Under each of a drone's four carbon arms, two of these supports hold a 30 mm tube with its axis 27.5 mm above the lower deck. An upper clamp half is drawn down by M4 screws that come from below the deck, 19 mm either side of the axis; at the inner support an M4 screw from below must also enter a 4.1 mm hole in the tube's underside, and an M3 deck hole 10 mm off the axis is free to hold the support before the rest arrives. It bears up to 600 N down and 850 N sideways, with half of a 43 N m twist, in a bay that leaves 4.8 mm along the tube either side of its middle. The yearly need is 240.

This half must seat the tube exactly and pass sideways load into a thin deck. I mill it from 6061-T6 as a flat profile 46 mm wide and 8 mm thick, inside the room along the tube.

The half bore is 30 mm. The top face stops 0.5 mm below the tube's axis, so the clamp closes on the tube and not on itself, and small chamfers keep the bore's lips from biting the carbon. The 4.5 mm clamp holes at ±19 mm leave 1.75 mm of metal on either side, which keeps the screws close to the tube.

A central M4 thread carries the screw that clocks the tube and keeps it from sliding out. It has 12.5 mm of metal below the tube. An M3 thread beside it fixes the saddle to the deck first, so it stays put while the tube is slid in.

CAD program (OpenSCAD, mm):

```openscad
// Clamp saddle. The tube's axis is z, through the origin; y points up, and the lower deck is at y = -27.5.

$fn = 96;
eps = 0.01;

ARM_Z = 306;                        // axis of the arm tubes
SHEET = 1.5;
DECK_Z = 400;                       // top of the upper plate
GAP = 120;                          // clear between the centre plates
ROOF_Z = DECK_Z - SHEET;            // underside of the upper plate
FLOOR_Z = ROOF_Z - GAP;             // top of the lower plate, the deck that the saddle stands on
CLEAR = 4.5;                        // clearance hole, M4
PITCH = 0.5;                        // M3
TUBE_D = 30;
CLAMP_W = 46;
CLAMP_T = 8;
CLAMP_SPLIT = 1;
CLAMP_SCREW = 19;
SADDLE_SCREW = 10;
SADDLE_H = ARM_Z - FLOOR_Z;
POD_TAP = 7;
LIP = 0.5;                          // chamfer where the bore meets the split

// A blind hole down from the origin, with the drill's point.
module drilled(d, depth) {
    rotate_extrude()
        polygon([
            [0, -depth - 0.3 * d],
            [d / 2, -depth],
            [d / 2, eps],
            [0, eps]
        ]);
}

function tap_drill_depth(depth) = floor(depth + 3 * PITCH);

module tapped(m, depth) {
    translate([0, 0, -depth])
        cylinder(d = m, h = depth + eps);
    drilled(m - PITCH, tap_drill_depth(depth));
}

module profile() {
    r = TUBE_D / 2;
    top = -CLAMP_SPLIT / 2;
    lip_x = sqrt(r * r - top * top) + LIP;
    start = asin(-top / r) + LIP / r * 180 / PI;
    steps = $fn;

    polygon(concat(
        [
            [-lip_x, top],
            [-CLAMP_W / 2, top],
            [-CLAMP_W / 2, -SADDLE_H],
            [CLAMP_W / 2, -SADDLE_H],
            [CLAMP_W / 2, top],
            [lip_x, top]
        ],
        [
            for (i = [0 : steps])
                let (a = -start - i * (180 - 2 * start) / steps)
                    [r * cos(a), r * sin(a)]
        ]
    ));
}

difference() {
    linear_extrude(height = CLAMP_T, center = true)
        profile();

    rotate([90, 0, 0]) {
        for (x = [CLAMP_SCREW, -CLAMP_SCREW])
            translate([x, 0, 0])
                cylinder(d = CLEAR, h = SADDLE_H + eps);
        cylinder(r = 2, h = SADDLE_H + eps);  // for the screw that clocks the tube and keeps it in
    }

    translate([SADDLE_SCREW, -SADDLE_H, 0])
        rotate([90, 0, 0])
            tapped(3, POD_TAP);
}
```
